The floor of a welded coffee kiosk cabinet ties its posts together and carries the water and the milk refrigerator. Positions are x from the middle and y back from the line of the arm bases.

- The surrounding skin's inner faces lie at x = ±716.5 and y = -319.5, with front corners of radius 494.5; the rear panel lies at y = 1,135.
- Steel posts, 38 mm square, stand on it at (±697.4, 560.6) and (±697.4, 1,116), with rails of the same section lying on it from post to post, and legs at (±576, ±70). Castor mounts are joined beneath it at (±576, 0), (±680, 560) and (±680, 1,100) and need nothing through the floor.
- Two control boxes are held by M3 screws from above, at y = 0, x = ±232 and ±428.
- Up to 80 kg of water cans and their tray stand round (260, 850), and up to 60 kg of refrigerator and milk round (-425, 840).
- Indoors, with occasional spills. 60 a year.

The posts and legs are steel and have to be joined to the floor for good, so I make it of weldable S235 and coat it with the cabinet. One laser-cut sheet gives the whole outline, 1,433 by 1,454.5 mm with the two large front radii, and needs no tooling.

I take 3.04 mm. The heavy loads stand between the rails, and a thin skin would drum and sag there. The gauge also lets the control boxes screw straight into the sheet: 3.04 mm gives six turns of M3, so no nuts are needed underneath, where nobody can reach. The four threads are the only holes. Elsewhere the floor stays closed, since spills would otherwise run through to the hall.

The price is weight: about 1.98 m² x 3.04 mm x 7.85 = 47 kg. It lies at the very bottom, where it helps the kiosk stand.

CAD program (build123d, mm):

```python
"""Floor."""

from build123d import *

SHEET = 1.52
PLATE = 3.04
TUBE = 38.1
HALF, FRONT, CORNER = 718, -321, 496  # outside of the skin, and its front radius
BACK = 1135
INSIDE = HALF - SHEET
POST_X = INSIDE - TUBE / 2
UP = (Align.CENTER, Align.CENTER, Align.MIN)
CUT = Mode.SUBTRACT


def rod(diameter, z0, z1, mode=Mode.ADD):
    with Locations((0, 0, min(z0, z1))):
        Cylinder(diameter / 2, abs(z1 - z0), align=UP, mode=mode)


def drilled(places, diameter, depth, above=0):
    with Locations(*places):
        rod(diameter, -depth, above, CUT)


POST_GAP = 1.2  # round a post where a sheet is notched for it; not used in the floor
CONTROL_X = 330


def plan(back, notches=()):
    """The cabinet's plan inside its skin, with a pair of post notches at each y in notches. The floor has none: the posts stand on it."""
    with BuildSketch() as shape:
        with Locations((0, FRONT + SHEET)):
            Rectangle(2 * INSIDE, back - FRONT - SHEET, align=(Align.CENTER, Align.MIN))
        fillet(shape.vertices().group_by(Axis.Y)[0], CORNER - SHEET)
        for y in notches:
            with Locations((-POST_X, y), (POST_X, y)):
                Rectangle(TUBE + 2 * POST_GAP, TUBE + 2 * POST_GAP, mode=CUT)
    return shape.sketch


def on_top(points, z):
    return [Pos(x, y, z) for x, y in points]


CONTROL_SCREWS = [(side * CONTROL_X + x, 0) for side in (-1, 1) for x in (-98, 98)]

with BuildPart() as floor:
    extrude(plan(BACK), PLATE)
    drilled(on_top(CONTROL_SCREWS, PLATE), 3, PLATE)

result = floor.part
```
